This upright carries one end of a welding positioner's tilting cradle, and the worm that tilts it. In mm rearward and up from the tilt axis, it stands on a foot at height -333, from -164 to -5; M8 tie bars meet its inner face at (-138, -276) and (-15, -276); a 47 mm bearing enters 3 mm from outside, in a housing with four M8 threads on a 64 mm circle at 45 degrees; and two worm blocks sit inside on 6 mm dowels at (-94.9, -85.2) and (17.9, -126.2), each with M8 threads 11 mm either side, on a line leaning 20 degrees rearward. The bearing brings 1.6 kN and the worm the same along its axis, whose 112.5 mm distance from the tilt axis must hold, while a table's underside sweeps 101 mm above and behind that axis; 300 a year, for a dusty workshop with spatter.

Two things matter here: sideways stiffness for little mass, and an exact distance between bearing and worm. At 300 a year a press tool would not pay, so the plate is laser-cut from 5 mm S355MC and folded.

Both long edges fold outward, away from the cradle, to 23 mm. Against sideways bending, the flat web, 159 mm wide at the foot, has 159 x 5³ / 12 = 1,660 mm⁴, and each flange 5 x 23³ / 12 = 5,070 about its own middle. Together they bend about an axis 4.5 mm from the inner face, which makes 1,660 + 795 x 2² + 2 x (5,070 + 115 x 7²) = about 26,000 mm⁴, so each flange adds about 12,300. The inner bend radius is one thickness, and the nearest hole's edge stays 10 mm from a bend.

The 47 mm bearing seat is in the plate itself, so the housing cannot shift the mesh. A laser cut is too coarse for the seat and the two dowel holes, so it leaves them about 1 mm undersize. Once the plate is folded and welded to the foot, the seat is bored to 47 H7 and the dowel holes are bored and reamed to 6 H7, all in one set-up. Of the 3 mm, the seat's rounded edge takes 0.5 and the bearing's own corner 1, so the pressure is 1,600 / (47 x 1.5) = 23 MPa, which is still little for this steel. The M8 screws have 9 mm holes, which leaves the locating to seat and dowels. The plate ends 51 mm above the axis and 90 mm behind it, clear of the table.

The model, in CadQuery:

```python
"""Left plate."""

from math import cos, radians, sin
import cadquery as cq

CLEAR = {3: 3.4, 4: 4.5, 5: 5.5, 6: 6.6, 8: 9, 10: 11}  # ISO 273 clearance holes
EDGE_R = 0.5


def polar(r, angle, centre=(0, 0)):
    return centre[0] + r * cos(radians(angle)), centre[1] + r * sin(radians(angle))


def bolt_circle(d, count, start=0, centre=(0, 0)):
    return [polar(d / 2, start + i * 360 / count, centre) for i in range(count)]


AXIS_Z = 383
FOOT = 50
PLATE_T, PLATE_BEND_R, FLANGE, FLANGE_R, CROWN_R = 5, 5, 23, 10, 20
PLATE = [(-164, FOOT - AXIS_Z), (-5, FOOT - AXIS_Z), (5, -327), (80, -50), (80, 5), (58, 49), (-88, 49)]
FOLDS = [(PLATE[6], PLATE[0]), (PLATE[2], PLATE[3])]
TIES = [(-138, -276), (-15, -276)]
CAP_SCREWS = bolt_circle(64, 4, 45)
BALL_OD = 47
MODULE = 2
WORM_RISE = 20
WORM_PD = 25
SECTOR_TEETH = 100
SECTOR_R = MODULE * SECTOR_TEETH / 2
CENTRES = SECTOR_R + WORM_PD / 2
MESH = polar(CENTRES, 270 - WORM_RISE)
BLOCK_AT = 50
BLOCK_T = 20
BLOCK_SCREW = 11
BLOCK_PINS = [polar(end * (BLOCK_AT + BLOCK_T / 2), 180 - WORM_RISE, MESH) for end in (1, -1)]
BLOCK_HOLES = [polar(side * BLOCK_SCREW, 90 - WORM_RISE, pin) for pin in BLOCK_PINS for side in (1, -1)]
BLOCK_PIN_D = 6


def plate_web():
    """The flat of the plate; edges above the top of the rear fold are rounded, those of the seat and the housing's screw holes too."""
    web = (
        cq.Workplane("XY")
        .polyline(PLATE).close()
        .pushPoints([(0, 0)]).circle(BALL_OD / 2)
        .pushPoints(CAP_SCREWS + TIES + BLOCK_HOLES).circle(CLEAR[8] / 2)
        .pushPoints(BLOCK_PINS).circle(BLOCK_PIN_D / 2)
        .extrude(PLATE_T)
    )
    crown = cq.selectors.NearestToPointSelector((*PLATE[5], PLATE_T / 2))
    web = web.edges("|Z").edges(crown).fillet(CROWN_R)
    return web.faces("|Z").edges().filter(lambda edge: edge.Center().y > PLATE[3][1]).fillet(EDGE_R)


def folded_flange(start, end):
    """A quarter bend along one side of the web, and the leg that stands on it."""
    outer = PLATE_BEND_R + PLATE_T
    edge = cq.Vector(*start) - cq.Vector(*end)
    across = cq.Plane(origin=cq.Vector(*end), xDir=cq.Vector(0, 0, 1).cross(edge), normal=edge)
    mid = sin(radians(45))
    bend = (
        cq.Workplane(across)
        .moveTo(0, 0)
        .threePointArc((outer * mid, outer - outer * mid), (outer, outer))
        .lineTo(PLATE_BEND_R, outer)
        .threePointArc((PLATE_BEND_R * mid, outer - PLATE_BEND_R * mid), (0, PLATE_T))
        .close()
        .extrude(edge.Length)
    )
    leg = (
        cq.Workplane(cq.Plane(origin=across.toWorldCoords((outer, outer)), xDir=edge, normal=-across.xDir))
        .rect(edge.Length, FLANGE - outer, centered=False)
        .extrude(PLATE_T)
        .faces(">Z").edges(">Y").fillet(FLANGE_R)
    )
    leg = leg.faces(cq.selectors.ParallelDirSelector(across.xDir)).edges("not <Z").fillet(EDGE_R)
    return bend.union(leg)


plate = plate_web()
for start, end in FOLDS:
    plate = plate.union(folded_flange(start, end))

result = plate.mirror("XY")
```
